This lid closes a robot's battery housing, carries instruments and holds the main switch. Measure from the centre of the sealing face, z up, in mm.

- Housing opening: 113 × 222, corners R10. Its 2 mm O-ring lies in the housing, just outside the opening.
- Housing flange: 250 wide, 140 long, with M3 threads at y ±121, x ±15, ±45, and at x ±66, y ±15, ±45, ±75, ±105.
- Instruments: M6 at y ±50 on the centre line; M4 at y ±94, x −35, −20, 15, 35. Load 50 N.
- Switch at the centre: 19 mm panel type, head Ø22 × 2, with a 19 × 1 O-ring under it. It must lie below the top, as the robot may drive on its back.
- Leads inside rise to z 15. The tyres reach z 50; stay below z 35.
- IP67, 30 a year.

The switch has to sit low while the instrument threads need depth, so the top can't be one even skin. I mill the lid from 6061 plate, inside first.

A recess of 76 × 168 mm, 6 deep, sinks the switch: its head ends 4 mm below the top at z 30. The panel there is 2.5 mm thick, with a shallow seat for the O-ring. Two bosses of 20 mm rise through the recess for the M6 threads. They continue below the ceiling, so the tapped holes end with 3 mm of metal under them. The M4 holes lie beyond the recess, in 8.5 mm of metal, and are blind too.

Two gutters in the ceiling beside the recess take out weight; at the thinnest, toward the bevelled ends, they leave about 2 mm. A lip 2 mm deep, with 0.2 mm of play all round, centres the lid in the opening. The flange is 5 mm thick, and its underside is a plain face for the O-ring.

The recess has no drain, so the switch itself must stand lying water.

The model, in build123d:

```python
"""Centre lid. The sealing face, z = 0 in the brief, lies at z = 55 here."""

import math
from build123d import *

SHORT, LONG, WIDE = 58.5, 73.5, 113.5  # half lengths of the two tub sizes, and their half width
FLAT, BEVEL, EDGE_R = 43.5, 15, 8  # half length of the flat top and bottom, height of the bevels, edge radius
SPLIT = 55
TOP = 85
FLANGE, FLANGE_T, FLANGE_R = 11.5, 5, 1
ROOT_R = 2
SCREW_OUT, SCREW_PITCH, LONG_PITCH = 7.5, 30, 35  # lid screws: outside the wall, and their pitches
WALL = 2
SIDE_WALL = 2.5
ROOM_R = 10
LID_ROOM_R, LID_BEVEL, CEILING = 8, 7, 76.5
GUTTER_X, GUTTER_L, GUTTERS = 40, 200, {SHORT: (6, 3), LONG: (8, 4)}  # they lighten the lids beside the tray: width, depth
LIP, LIP_PLAY, LIP_T = 2, 0.2, 1.3  # the lid's pilot
TRAY_L, TRAY_W, TRAY_CORNER, TRAY_DEEP, TRAY_R = 76, 168, 8, 6, 1.5  # recess in the lids
BOSS_Y, BOSS_D, BOSS_THREAD, UNDER_BOSS_D, UNDER_BOSS_Z = 50, 20, 9, 12, 71
LID_HOLE_Y, LID_HOLES, LID_THREAD = 94, (-35, -20, 15, 35), 5
BUTTON_HOLE, BUTTON_SEAT = 19.2, (21.4, 0.75)  # panel hole of a 19 mm push button, and the seat of its O-ring
PITCH = {2.5: 0.45, 3: 0.5, 4: 0.7, 5: 0.8, 6: 1}  # ISO metric coarse
CLEAR = {2.5: 2.9, 3: 3.4, 4: 4.5, 5: 5.5}
LEAD_IN = 0.5
UP, DOWN = (Align.CENTER, Align.CENTER, Align.MIN), (Align.CENTER, Align.CENTER, Align.MAX)


def corners(x, y):
    return [(i * x, j * y) for i in (-1, 1) for j in (-1, 1)]


def row(count, pitch):
    return [(k - (count - 1) / 2) * pitch for k in range(count)]


def lid_screws(half):
    """24 round each lid; the long lids have one on each corner."""
    ends = [(x, s * (WIDE + SCREW_OUT)) for s in (-1, 1) for x in row(4, SCREW_PITCH)]
    if half == SHORT:
        return ends + [(s * (half + SCREW_OUT), y) for s in (-1, 1) for y in row(8, SCREW_PITCH)]
    out = (EDGE_R + SCREW_OUT) / math.sqrt(2) - EDGE_R
    return ends + [(s * (half + SCREW_OUT), y) for s in (-1, 1) for y in row(6, LONG_PITCH)] + corners(half + out, WIDE + out)


def grown(size, by):
    return size[0] + 2 * by, size[1] + 2 * by, size[2] + by


def round_tub(half, by):
    return grown((2 * half, 2 * WIDE, EDGE_R), by)


def round_room(half, by=0):
    """Outline of a tub's room, moved in by so much; the corners keep their radius."""
    return 2 * (half - WALL - by), 2 * (WIDE - SIDE_WALL - by), ROOM_R


def rounded(size, inside=None):
    """A rounded rectangle or a slot, (length, width, corner radius); less a second one."""
    with BuildSketch() as outline:
        for (length, width, radius), mode in ((size, Mode.ADD), (inside, Mode.SUBTRACT))[:2 if inside else 1]:
            if width - 2 * radius < 1e-6:
                SlotOverall(length, width, mode=mode)
            else:
                RectangleRounded(length, width, radius, mode=mode)
    return outline.sketch


def drilled(d, depth):
    Cylinder(d / 2, depth, align=DOWN, mode=Mode.SUBTRACT)


def tapped(d, depth):
    """A blind thread, with two pitches of tap drill beyond it."""
    drilled(d, depth)
    drilled(d - PITCH[d], depth + 2 * PITCH[d])


def level(piece, z):
    """The edges that lie at that height."""
    return ShapeList(e for e in piece.edges() if all(abs(e.position_at(t).Z - z) < 1e-4 for t in (0, 0.4, 1)))


def hull_profile(half, rim, crown, rise, slope):
    """Side view of a tub, a lid or their rooms, from rim to rim: slope is the bevel's run for each mm of rise."""
    knee = crown - math.copysign(rise, crown - rim)
    right = [(half, rim), (half, knee), (half - rise * slope, crown)]
    return right + [(-x, z) for x, z in reversed(right)]


def slope_of(half):
    return (half - FLAT) / BEVEL


def hull(profile, y0, y1, radius, crisp=False):
    """That profile from y0 to y1, with all edges but the rim's rounded; crisp leaves the crown's two creases sharp."""
    rim, crown = profile[0][1], profile[2][1]
    with BuildPart() as body:
        with BuildSketch(Plane.XZ.offset(-y1)):
            with BuildLine():
                Polyline(*profile, close=True)
            make_face()
        extrude(amount=y1 - y0, dir=(0, -1, 0))
        fillet(body.edges() - level(body, rim) - (level(body, crown).filter_by(Axis.Y) if crisp else []), radius)
    return body.part


def lid_room(half):
    length, width, _ = round_room(half, LIP_PLAY + LIP_T)
    return hull_profile(length / 2, SPLIT - LIP, CEILING, LID_BEVEL, slope_of(half)), -width / 2, width / 2


def gutters(half):
    width = GUTTERS[half][0]
    return [Pos(s * (GUTTER_X + width / 2), 0) * Rot(0, 0, 90) * rounded((GUTTER_L, width, width / 2)) for s in (-1, 1)]


def lid(half, holes):
    deck = SPLIT + FLANGE_T
    with BuildPart() as cover:
        add(hull(hull_profile(half, SPLIT, TOP, BEVEL, slope_of(half)), -WIDE, WIDE, EDGE_R, crisp=half == LONG))
        extrude(Plane.XY.offset(SPLIT) * rounded(round_tub(half, FLANGE)), FLANGE_T)
        flange = cover.faces().filter_by(Axis.Z).filter_by_position(Axis.Z, deck - 0.1, deck + 0.1)[0]
        fillet(flange.inner_wires()[0].edges(), ROOT_R)
        fillet([e for e in level(cover, deck) if abs(e.center().Y) > WIDE + FLANGE - 0.1], FLANGE_R)
        extrude(Plane.XY.offset(SPLIT) * rounded(grown(round_room(half), -LIP_PLAY)), -LIP)
        chamfer(level(cover, SPLIT - LIP), LEAD_IN)
        with BuildSketch(Plane.XY.offset(TOP)):
            RectangleRounded(TRAY_L, TRAY_W, TRAY_CORNER)
            with Locations((0, -BOSS_Y), (0, BOSS_Y)):
                Circle(BOSS_D / 2, mode=Mode.SUBTRACT)
        extrude(amount=-TRAY_DEEP, mode=Mode.SUBTRACT)
        fillet(level(cover, TOP - TRAY_DEEP), TRAY_R)
        fillet([e for e in level(cover, TOP) if abs(e.center().X) < TRAY_L / 2 + 0.1 and abs(e.center().Y) < TRAY_W / 2 + 0.1], TRAY_R)
        add(hull(*lid_room(half), LID_ROOM_R), mode=Mode.SUBTRACT)
        for gutter in gutters(half):
            extrude(Plane.XY.offset(CEILING + GUTTERS[half][1]) * gutter, -LID_BEVEL, mode=Mode.SUBTRACT)
        with Locations((0, -BOSS_Y, UNDER_BOSS_Z), (0, BOSS_Y, UNDER_BOSS_Z)):
            Cylinder(UNDER_BOSS_D / 2, CEILING - UNDER_BOSS_Z, align=UP)
        with Locations((0, -BOSS_Y, TOP), (0, BOSS_Y, TOP)):
            tapped(6, BOSS_THREAD)
        with Locations(*[(x, s * LID_HOLE_Y, TOP) for x in holes for s in (-1, 1)]):
            tapped(4, LID_THREAD)
        with Locations((0, 0, deck)), Locations(*lid_screws(half)):
            drilled(CLEAR[3], FLANGE_T)
    return cover.part


with BuildPart() as cover:
    add(lid(SHORT, LID_HOLES))
    with Locations((0, 0, TOP)):
        drilled(BUTTON_HOLE, TOP - CEILING)
        drilled(BUTTON_SEAT[0], TRAY_DEEP + BUTTON_SEAT[1])

result = cover.part
```
